This piece closes the top of the actuator bay in a powered glove's back pack, where two 12 mm wide actuator tubes, 7.75 mm each side of the centreline, lie flush with the top of a support block 14 mm long and 70.6 mm wide, and it must keep them down. Measured forward from the block's rear edge, its two screw holes for 2.2 mm screws are at 7 mm, 32.3 mm each side of the centre, and the loose clevis pins at the rods' ends travel between 30.5 and 46.1 mm, with heads 6 mm wide that lie 1 mm below the block's top and must never rise out. Two flat ribbon cables, each about 5 mm wide, lie on it and turn off sideways about 43 mm forward, a taller guide block stands at 69 mm, and 50 are needed a year.

One flat plate can do all three jobs: hold the tubes down, keep the pins in and carry the ribbons. It is printed in PLA, 1.6 mm thick, lying on its underside.

Over the support block it is 14 mm long and the full 70.6 mm wide, with two 2.5 mm clearance holes for the screws. From there a tongue 50 mm wide runs forward to 54 mm. At the end of their travel the pins are at 46.1 mm and their heads reach 49.1 mm, so they stay covered with 4.9 mm to spare. A pin can rise only 1 mm before it meets the plate, too little to leave its clevis. The tongue ends 15 mm short of the guide block.

The same tongue gives the ribbons a smooth floor on which to turn. Just ahead of the block it has two windows, 8 x 19 mm, with a 4 mm rib between them; they end at 22 mm, behind the pins' travel.

The part in CadQuery (millimetres):

```python
"""Ribbon shelf. Holds the actuators down, and keeps the clevis pins in over their whole travel; the ribbons lie and turn on it.
x runs forward; the support block's rear edge is at x = 62, and its top at z = 16."""

import cadquery as cq

SIDES = (-1, 1)  # the two sides of the centreline
SMALL_CLEAR = 2.5
ROD_Z = 10
EYE_W = 8
TUBE_W = 12
MOUNT_W = 66
SADDLE_X = 62
SADDLE_L = 14
SADDLE_W = 70.6
BRIDGE_SCREW_Y = 32.3
SHELF_L = 40
SHELF_T = 1.6
SADDLE_Z = ROD_Z + TUBE_W / 2
SHELF_WINDOW = (8, 19)
SHELF_RIB = 4
BRIDGE_SCREWS = [(SADDLE_L / 2, side * BRIDGE_SCREW_Y) for side in SIDES]
FROM_REAR = (False, True, False)

saddle = cq.Workplane("XY", origin=(SADDLE_X, 0, SADDLE_Z))

windows = (
    saddle.pushPoints([(SADDLE_L, side * (SHELF_WINDOW[1] + SHELF_RIB) / 2) for side in SIDES])
    .box(*SHELF_WINDOW, SHELF_T, centered=FROM_REAR)
)

screw_holes = saddle.pushPoints(BRIDGE_SCREWS).circle(SMALL_CLEAR / 2).extrude(SHELF_T)

result = (
    saddle.box(SADDLE_L, SADDLE_W, SHELF_T, centered=FROM_REAR)
    .union(saddle.box(SADDLE_L + SHELF_L, MOUNT_W - 2 * EYE_W, SHELF_T, centered=FROM_REAR))
    .cut(windows)
    .cut(screw_holes)
)
```
